- Half of a coloured band round a toy robot's elbow. It fits the back of the left arm and the front of the right one; 400,000 a year.
- The white arm under it is ABS with a 1.5 mm wall. From the seam plane its half section is an oval, about 23 mm across and 11.8 mm deep.
- Datum: a 3.1 mm hole in the middle of that half, square to the seam plane.
- The other half of the band meets this one on the seam. Its edges there run from 7.7 mm below to 4.9 mm above the hole on the body's side, and from about 6 mm below to about 11 mm above it on the outer side.
- A round elbow button, 10 mm across, is shared by both halves. Its centre is 14.7 mm outward and 1.3 mm above the hole, and it faces outward and 16° up.
- Children handle it; it carries no drive load.

The seam edges and the button are set by the other half, so what remains is the shell between them. It follows the arm's surface with a 0.1 mm gap and is 1.5 mm thick, enough to fill well and stay stiff in injection moulded ABS.

As a half section that opens toward the seam, it pulls straight off its core. It also goes onto the arm in the same direction, after the arm has been screwed shut.

One 3 mm peg places it. The peg ends 9 mm from the seam plane, so it reaches about 2.8 mm into the arm and passes the wall. The oval section stops the band from turning on it, and cement holds it.

Half of the elbow button is moulded on, with its edge rounded 2 mm. Made as a separate button it would be one more small piece to cement.

CAD program (FreeCAD, mm):

```python
"""Elbow band B, the mirror image of band A, as it sits on the front of the right arm.

The seam plane is y = 0 and the band lies on its -y side; z points up and outward is -x. The arm's hole is at x = -80.5, z = 137.
"""

import math
import FreeCAD as App
import Part
from FreeCAD import Vector

SHARP = "corner"  # marks a corner of an outline; the curve runs smoothly through its other points
TRIM_WALL = 1.5
DRAFT = 0.7  # ribs, bosses and flats
SKIN_DRAFT = 1.5  # glossy skins at the seam
SEAT_GAP = 0.1  # under and round a trim piece
PEG_D = 3
OUTSIDE = 45  # a depth that clears every shell
ARM = ((56.5, 100.5, 88.4, 92, 16.4, 16.4, 2, 2), (58, 108.5, 94, 101, 18, 18, 2, 2), (62, 119.5, 96.7, 116, 17.3, 17.3, 2, 2),
       (68, 128.5, 94, 129.5, 13.3, 13.3, 2, 2), (69.4, 135, 92, 138, 11.8, 11.8, 2, 2), (68.2, 141, 87.8, 147.3, 11.3, 11.3, 2, 2),
       (65, 146, 83.4, 157.5, 11.8, 11.8, 2, 2), (62.8, 149, 77.8, 167, 12, 12, 2, 2), (60.7, 150.5, 70.5, 173, 12, 12, 2, 2),
       (58, 151, 62.5, 174.8, 12, 12, 2, 2), (55, 151, 55, 175, 12, 12, 2, 2))
BAND = ((64, 141, SHARP), (76, 143.8), (85, 146), (88, 148, SHARP), (100, 149, SHARP), (100, 131.4, SHARP), (64, 129, SHARP))
ELBOW_AT, ELBOW_TILT, ELBOW_D, BAND_PEG = (95.2, 138.3), 16, 10, (80.5, 137)


def sin(degrees):
    return math.sin(math.radians(degrees))


def cos(degrees):
    return math.cos(math.radians(degrees))


def tan(degrees):
    return math.tan(math.radians(degrees))


def even(rows, count=22):
    """Rows at even steps, on fair curves through the given ones."""
    steps = [math.hypot(math.dist(a[:2], b[:2]), math.dist(a[2:4], b[2:4]), b[4] - a[4]) for a, b in zip(rows, rows[1:])]
    rates = [[(v - u) / h for u, v in zip(a, b)] for a, b, h in zip(rows, rows[1:], steps)]
    inner = [[(p * g + q * h) / (g + h) for p, q in zip(a, b)] for a, b, h, g in zip(rates, rates[1:], steps, steps[1:])]
    slopes, out = [rates[0], *inner, rates[-1]], []
    for i in range(count):
        s, k = i * sum(steps) / (count - 1), 0
        while k < len(steps) - 1 and s > steps[k]:
            s, k = s - steps[k], k + 1
        t, h = s / steps[k], steps[k]
        out.append([(1 + 2 * t) * (1 - t) ** 2 * a + t * (1 - t) ** 2 * h * p + t * t * (3 - 2 * t) * b + t * t * (t - 1) * h * q
                    for a, b, p, q in zip(rows[k], rows[k + 1], slopes[k], slopes[k + 1])])
    return out


def seam_ends(rows, k, inset):
    """The two ends of row k on the seam, moved by inset into the body; the skin's flares there, and what the row loses at each side."""
    row, before, after = rows[k], rows[max(k - 1, 0)], rows[min(k + 1, len(rows) - 1)]
    a, b = Vector(row[0], 0, row[1]), Vector(row[2], 0, row[3])
    across = (b - a).normalize()
    along = Vector(-across.z, 0, across.x)
    step_a, step_b = [Vector(after[i] - before[i], 0, after[i + 1] - before[i + 1]) for i in (0, 2)]
    run = (step_a + step_b).dot(along) / 2
    flares = [math.atan2(-step_a.dot(across), step_a.dot(along)), math.atan2(step_b.dot(across), step_b.dot(along)),
              math.atan2(after[4] - before[4], run), math.atan2(after[5] - before[5], run)]
    weights = [0.3 + math.tan(f) ** 2 for f in flares]
    shift = sum(w * math.sin(f) for w, f in zip(weights, flares)) / sum(weights)
    for end, moved in ((rows[0], 1), (rows[-1], -1)):  # rows near an end follow its face
        shift += (moved - shift) * max(0, 1 - (math.dist(row[:2], end[:2]) + math.dist(row[2:4], end[2:4])) / 16) ** 2
    less = [inset * (1 - shift * math.sin(f)) / math.cos(f) for f in flares]
    return a + across * less[0] + along * (shift * inset), b - across * less[1] + along * (shift * inset), flares, less


def spline(points, start, end):
    """A cubic spline through points, one unit of parameter apart, with the derivatives start and end at its ends."""
    last = len(points) - 1
    second, next_to_last = points[0] + start * (1 / 3), points[-1] - end * (1 / 3)
    diagonal = [7.0] + [8.0] * (last - 3) + [7.0]
    inner = [p * 12 for p in points[1:-1]]
    inner[0] = inner[0] - second * 3
    inner[-1] = inner[-1] - next_to_last * 3
    for i in range(1, len(inner)):
        factor = 2 / diagonal[i - 1]
        diagonal[i] -= 2 * factor
        inner[i] = inner[i] - inner[i - 1] * factor
    inner[-1] = inner[-1] * (1 / diagonal[-1])
    for i in range(len(inner) - 2, -1, -1):
        inner[i] = (inner[i] - inner[i + 1] * 2) * (1 / diagonal[i])
    poles = [points[0], second, *inner, next_to_last, points[-1]]
    curve = Part.BSplineCurve()
    curve.buildFromPolesMultsKnots(poles, [4] + [1] * (last - 1) + [4], [float(i) for i in range(last + 1)], False, 3)
    return curve.toShape()


def cross_section(rows, k, inset):
    """The outline of row k, moved by inset into the body."""
    row, (a, b, flares, less) = rows[k], seam_ends(rows, k, inset)
    across = (b - a).normalize()
    along = Vector(-across.z, 0, across.x)
    middle, half = (a + b) * 0.5, (b - a).Length / 2
    depth = row[4] - less[2]
    lean = tan(SKIN_DRAFT) * depth / max(min(math.cos(f) for f in flares[:2]), 0.4)
    crown = Vector(0, -depth, 0) + along * (tan(DRAFT) * depth * {0: 1, len(rows) - 1: -1}.get(k, 0))
    points = []
    for angle in range(0, 181, 15):
        c, s, full = -cos(angle), abs(sin(angle)), row[6] if angle < 90 else row[7]
        r = (abs(c) ** full + s ** full) ** (-1 / full)
        points.append(middle + across * ((half - lean * r * s) * r * c) + crown * (r * s))
    tangents = [(across * lean + crown * end) * math.radians(15) for end in (1, -1)]
    return Part.Wire([spline(points, *tangents), Part.makeLine(a, b)])


def skin(rows, inset=0):
    """A smooth solid through rows, lying inset under the surface."""
    laid = even(rows)
    return Part.makeLoft([cross_section(laid, k, inset) for k in range(len(laid))], True, False, False, 8)


def outline(points, depth, grow):
    """A closed wire through points, grown all round."""
    flat, count = [Vector(p[0], p[1], 0) for p in points], len(points)
    sense = math.copysign(1, sum(a.cross(b).z for a, b in zip(flat, flat[1:] + flat[:1])))
    placed = []
    for k, p in enumerate(flat):
        come, go = (p - flat[k - 1]).normalize(), (flat[(k + 1) % count] - p).normalize()
        out = Vector(come.y + go.y, -come.x - go.x, 0) * (sense * grow / (1 + come.dot(go)))
        placed.append(Vector(p.x + out.x, depth, p.y + out.y))
    sharp = [k for k, p in enumerate(points) if len(p) > 2]
    edges = []
    for a, b in zip(sharp, [*sharp[1:], sharp[0] + count]):
        run = [placed[k % count] for k in range(a, b + 1)]
        if len(run) > 2:
            curve = Part.BSplineCurve()
            curve.interpolate(run)
            edges.append(curve.toShape())
        else:
            edges.append(Part.makeLine(*run))
    return Part.Wire(edges)


def prism(points, start, end, draft=DRAFT):
    """An outline drawn out from start to end. It narrows by draft on the way."""
    first = outline(points, start, 0)
    last = outline(points, end, -abs(end - start) * tan(draft))
    return Part.makeLoft([first, last], True, True)


def aimed(at, tilt):
    """A frame on the seam at (x, z), whose z rises by tilt from the level."""
    return App.Placement(Vector(at[0], 0, at[1]), App.Rotation(Vector(0, 1, 0), 90 - tilt))


def barrel(d, start, end):
    """Half a cylinder on the seam along z, with draft on its ends."""
    whole = Part.makeCylinder(d / 2, end - start + 2, Vector(0, 0, start - 1))
    whole = whole.rotated(Vector(0, 0, 0), Vector(0, 0, 1), 90)  # its seam line stays out of the half
    narrow = d * tan(DRAFT)
    profile = Part.makePolygon([Vector(-d, 0, start), Vector(-d, 0, end), Vector(-d, -d, end - narrow),
                                Vector(-d, -d, start + narrow), Vector(-d, 0, start)])
    return whole.common(Part.Face(profile).extrude(Vector(2 * d, 0, 0))).Solids[0]


def stud(d, deep, edge, frame):
    """Half a round button on the seam, whose face lies in the frame."""
    button = barrel(d, -deep, 0)
    rims = [e for e in button.Edges if isinstance(e.Curve, Part.Ellipse)]
    button = button.makeFillet(edge, [max(rims, key=lambda e: e.CenterOfMass.z)])
    return button.transformed(frame.toMatrix())


def make_elbow_band_a():
    """The front half on the left arm, and the back half on the right one."""
    band = skin(ARM, -TRIM_WALL - SEAT_GAP).common(prism(BAND, 0, -OUTSIDE))
    band = band.fuse(stud(ELBOW_D, 4.5, 2, aimed(ELBOW_AT, ELBOW_TILT))).removeSplitter()
    band = band.cut(skin(ARM, -SEAT_GAP))
    peg = Part.makeCylinder(PEG_D / 2, OUTSIDE - 9, Vector(BAND_PEG[0], -9, BAND_PEG[1]), Vector(0, -1, 0))
    return band.fuse(peg.common(skin(ARM, -TRIM_WALL / 2))).removeSplitter()


part = make_elbow_band_a()

result = part.mirror(Vector(0, 0, 0), Vector(1, 0, 0))
Part.show(result)
```
